Close the outer end of a 40 mm air cylinder, let its air in and out, and brake the piston before it stops. Depths count inward from the flat seat at the cylinder's mouth.

The seat lies in a recess 43.8 across and 2 deep. An M42 x 1 thread follows to 6.5, and a smooth 40 mm land for a seal from 9.5 to 12. An air passage opens in the wall at 14.5 and must stay free. The piston's face comes to 14.4. It has a pocket 8.3 across and 6 deep, holding an O-ring for an 8 mm spigot, centred 2.3 below the face.

The hose has a G1/4 thread. Air is at 0.4 to 0.6 MPa, so up to 754 N pushes outward. A stroke sweeps 54 cm³ and should take 0.3 to 0.5 s. The plug must come out for service. With two per drive, we make 600 a year.

One turned piece of 6061 does all three jobs. The M42 x 1 thread holds the 754 N, a flange 1.7 thick rests on the seat, and a 36.5 x 2 O-ring seals on the land.

G1/4 is tapped in the centre. Behind it a 1.2 mm hole throttles the air: it passes roughly 0.9 normal litre a second, and the 0.8 mm hole beside the nose 0.4 more. The stroke needs about 0.27. The middle 18.6 mm of its 23.6 take 0.21 of that at 1.3 a second, so 0.16 s. The first and last 2.5 mm, with the nose in the piston's O-ring, depend on the 0.8 mm hole and take up to 0.07 s each. That makes about 0.3 s.

For braking, a nose 8 across and 6 long enters the piston's O-ring over the last 2.5 mm and shuts off the main way out. The trapped air then leaves by a 0.8 mm hole beside the nose. The inner face stands at 13.5, which leaves the air passage open and 0.9 to the piston. Two 3 mm holes, 24 apart, take a pin wrench.

CAD program (build123d, mm):

```python
"""End plug. Its nose enters the piston's cushion ring; the trapped air then leaves by the bleed hole.

Here z counts outward from the plug's inner face; the seat, from which the brief counts depths inward, is at z = 13.5.
"""

from build123d import *

EDGE = 0.5  # edge chamfer
LEAD, LEAD_L = 0.4, 1  # lead-in on the nose for the piston's O-ring, a side and along
PLUG_RING = 36.5, 2, 36.7, 2.65
PLUG_D = 43.4
PLUG_L = 15.2
PIN_D = 3
PIN_PITCH = 24
PIN_DEEP = 4
THREAD_D = 42
THREAD_FROM = 7
THREAD_TO = 12
RUN_OUT = 1.5
SPIGOT_D = 39.9
PLUG_NECK_D = 40.5
PLUG_SEAL = 2.7
NOSE_D, NOSE_L, NOSE_BORE, BLEED_D, BLEED_R = 8, 6, 5, 0.8, 5.1  # air cushion
THROTTLE_D = 1.2  # slows the stroke to 0.3 s
PORT_D = 13.157
PORT_CORE = 11.8
PORT_TAP = 10.5
PORT_DEEP = 13
PLUG_SHOULDER = THREAD_TO + RUN_OUT
PIN_HOLES = (-PIN_PITCH / 2, 0), (PIN_PITCH / 2, 0)


def ring_groove(ring, face_d, at):
    """Cuts an O-ring's groove in a half section, from the face of that diameter."""
    _, _, floor_d, width = ring
    with Locations((face_d / 2, at)):
        Rectangle(abs(face_d - floor_d), width, mode=Mode.SUBTRACT)


with BuildPart() as plug:
    with BuildSketch(Plane.XZ):
        Polygon((NOSE_BORE / 2, -NOSE_L), (NOSE_D / 2 - LEAD, -NOSE_L), (NOSE_D / 2, LEAD_L - NOSE_L), (NOSE_D / 2, 0),
                (SPIGOT_D / 2 - EDGE, 0), (SPIGOT_D / 2, EDGE), (SPIGOT_D / 2, THREAD_FROM - EDGE), (THREAD_D / 2, THREAD_FROM + EDGE),
                (THREAD_D / 2, THREAD_TO), (PLUG_NECK_D / 2, THREAD_TO), (PLUG_NECK_D / 2, PLUG_SHOULDER), (PLUG_D / 2, PLUG_SHOULDER),
                (PLUG_D / 2, PLUG_L - EDGE), (PLUG_D / 2 - EDGE, PLUG_L), (THROTTLE_D / 2, PLUG_L), (THROTTLE_D / 2, 0), (NOSE_BORE / 2, 0), align=None)
        ring_groove(PLUG_RING, SPIGOT_D, PLUG_SEAL)
    revolve(axis=Axis.Z)
    with Locations((0, 0, PLUG_L)):
        CounterBoreHole(PORT_CORE / 2, PORT_D / 2, PORT_TAP, PORT_DEEP)
        with Locations(*PIN_HOLES):
            Hole(PIN_D / 2, PIN_DEEP)
    with Locations((0, BLEED_R)):
        Hole(BLEED_D / 2)

result = plug.part
```
